This part seals a vacuum gauge's tube to a DN40CF port, inside a separate bolt ring that turns around it. Heights are from the flange face, positive towards the gauge.

- Seal on a copper gasket 48.15 x 37 x 2 mm with the ISO 3669 edge: 41.9 mm diameter, tip at 0.65 mm, outer flank at 20°.
- Turn freely in the ring's 48.3 mm recess. The ring presses on it at 7.6 mm height, over a shoulder of 41.5 mm bore.
- Carry a stainless tube, 25.4 mm outside and 22.9 mm bore, with its foot at 4.6 mm.
- Seat a 27.5 mm screen, 0.3 mm thick, with its upper face at 3.4 mm. It is fitted from the chamber side.
- Hold 0.9 MPa inside: 1,241 N over the sealing circle, 371 N along the tube.
- Bear 200 °C, with no trapped gas.
- 2,000 a year.

The seal must bite copper, bear the bake and weld to a stainless tube, so I turn the part from 304L. Edge and tube seat are cut in one chucking, the seat by back-boring through the 22.9 mm bore, which keeps them concentric.

The floor inside the edge lies at 1.2 mm. Half the gasket is 1 mm thick, so 0.2 mm stays free when the flange faces meet and only the edge presses.

The tube stands in a 25.6 mm seat, 3 mm deep, on a lip 1.2 mm thick. The lip has the tube's own 22.9 mm bore, so the weld can run round the inside and close the gap to the vacuum. With 0.5 mm of weld depth, 371 N gives 371 / (π x 22.9 x 0.5) = 10 MPa.

On the chamber side a 28 mm pocket takes the screen with 0.25 mm all round. The outside is 48.15 mm, leaving 0.15 mm of play in the ring. A 0.5 mm chamfer on the back clears the ring's inner corner.

CAD program (FreeCAD, mm):

```python
"""Knife insert. The bolts press it onto the CF40 copper gasket through the ring, which also locks its turning."""

from math import radians, tan
import FreeCAD as App
import Part
from FreeCAD import Vector

RING_CHAMFER = 0.5
KNIFE_D = 41.9
KNIFE_Z = 0.65
KNIFE_ANGLE = 20
FLOOR_Z = 1.2
INSERT_D, INSERT_BACK = 48.15, 7.6
LEDGE_D, LEDGE_Z = 28, 3.4  # takes the port screen
FLANK_Z = KNIFE_Z + (INSERT_D - KNIFE_D) / 2 * tan(radians(KNIFE_ANGLE))
TUBE_BORE = 22.9
TUBE_SEAT = 25.6
TUBE_Z = 4.6

points = [(KNIFE_D / 2, KNIFE_Z), (INSERT_D / 2, FLANK_Z),
          (INSERT_D / 2, INSERT_BACK - RING_CHAMFER), (INSERT_D / 2 - RING_CHAMFER, INSERT_BACK),
          (TUBE_SEAT / 2, INSERT_BACK), (TUBE_SEAT / 2, TUBE_Z), (TUBE_BORE / 2, TUBE_Z),
          (TUBE_BORE / 2, LEDGE_Z), (LEDGE_D / 2, LEDGE_Z), (LEDGE_D / 2, FLOOR_Z),
          (KNIFE_D / 2, FLOOR_Z)]
profile = Part.makePolygon([Vector(x, 0, z) for x, z in points + points[:1]])

result = Part.Face(profile).revolve(Vector(0, 0, 0), Vector(0, 0, 1), 360)
Part.show(result)
```
